A 24 kg rental robot arm stands on a workshop bench on this plate. Origin: centre of the plate's top; +y points to the cable side.

- Robot foot: 170 mm across, centred. Four M8 screws at 45° on a 148 mm circle stand 9 mm out of its underside.
- Two 6 mm m6 dowels at (±73.3, 10), 20 mm long, 8 mm of it in the foot.
- Bench: M8 threads at (±110, ±95), used with cap screws whose heads are 13 mm across and 8 mm high. No head may stand proud.
- Load: up to 207 N m of overturning, in any direction.
- Room on the bench: 300 × 270 mm.
- Carried by hand, wiped down, 0 to 45 °C.
- 3,000 a year.

The plate must spread an overturning moment and still be easy to carry. Aluminium 6061-T6 makes it 2.1 kg; steel of the same size would weigh about 6 kg. It is milled from plate and powder-coated black. The dowel holes are reamed to 6 H7, a light press fit for the m6 dowels. They and the M8 threads are plugged for the coating, as 0.06 mm of powder a side would keep the dowels out.

The dowels set the thickness: 12 mm of each stands below the foot, so the plate is 12 mm thick and its dowel holes go right through. The foot's screws get 9 mm of M8 thread. At 207 N m the worst-placed one pulls with 207 / 0.148 m, or 1.4 kN.

The bench holes are 9 mm, with 15 mm counterbores 8.5 mm deep. A depth of 8 mm would bring an 8 mm head only just flush: a counterbore cut 0.2 mm shallow, within ordinary milling tolerance, would leave it proud by as much. At 8.5 mm the same cut still sinks the head by 0.3 mm, and 3.5 mm of plate is left under the heads, pressed flat on the bench. The outline of 270 × 240 mm leaves 25 mm from each hole's centre to the edges. Corners have a 15 mm radius, the top edge a 1 mm chamfer, and the underside and bench holes are broken by 0.3 mm for the hands that lift it.

The part in CadQuery (millimetres):

```python
"""Bench plate. The corner holes take the user's four M8 bench bolts.
Here z = 0 is the plate's underside; its top, the brief's origin, lies at z = 12."""

from math import cos, radians, sin, sqrt
import cadquery as cq

BREAK = 0.3  # on cut edges that a hand meets
PLATE_X, PLATE_Y, PLATE_T, PLATE_CORNER, PLATE_INSET, PLATE_CHAMFER = 270, 240, 12, 15, 25, 1
BENCH_HOLE = 9
BENCH_SINK = 15
BENCH_SINK_H = 8.5  # sinks the 8 mm heads even if cut a little shallow
BASE_PCD = 148
DOWEL_OFFSET = 10


def polar(r, angle):
    return r * cos(radians(angle)), r * sin(radians(angle))


def circle_of(pcd, angles):
    return [polar(pcd / 2, a) for a in angles]


def turned(points, angle):
    c, s = polar(1, angle)
    return [(x * c - y * s, x * s + y * c) for x, y in points]


BASE_BOLTS = circle_of(BASE_PCD, range(45, 360, 90))
BASE_DOWELS = [(DOWEL_OFFSET, side * sqrt((BASE_PCD / 2) ** 2 - DOWEL_OFFSET ** 2)) for side in (1, -1)]
BENCH_BOLTS = [(i * (PLATE_X / 2 - PLATE_INSET), j * (PLATE_Y / 2 - PLATE_INSET)) for i, j in ((1, 1), (-1, 1), (-1, -1), (1, -1))]
INLET_ANGLE = 90  # from the foot's own x axis, where its cable leaves, to the plate's +y

plate = (
    cq.Workplane("XY")
    .rect(PLATE_X, PLATE_Y)
    .extrude(PLATE_T)
    .edges("|Z").fillet(PLATE_CORNER)
    .faces(">Z").edges().chamfer(PLATE_CHAMFER)
    .faces("<Z").edges().chamfer(BREAK)
)

# Bench bolt holes, with the mouths broken on both faces
plate = (
    plate.faces(">Z").workplane(origin=(0, 0, PLATE_T))
    .pushPoints(BENCH_BOLTS)
    .cboreHole(BENCH_HOLE, BENCH_SINK, BENCH_SINK_H)
)
plate = plate.faces(">Z").edges(cq.selectors.RadiusNthSelector(0)).chamfer(BREAK)
plate = plate.faces("<Z").edges(cq.selectors.RadiusNthSelector(0)).chamfer(BREAK)

# Base bolt and dowel holes
result = (
    plate.faces(">Z").workplane(origin=(0, 0, PLATE_T))
    .pushPoints(BASE_BOLTS)
    .hole(8)
    .faces(">Z").workplane(origin=(0, 0, PLATE_T))
    .pushPoints(turned(BASE_DOWELS, INLET_ANGLE))
    .hole(6)
)
```
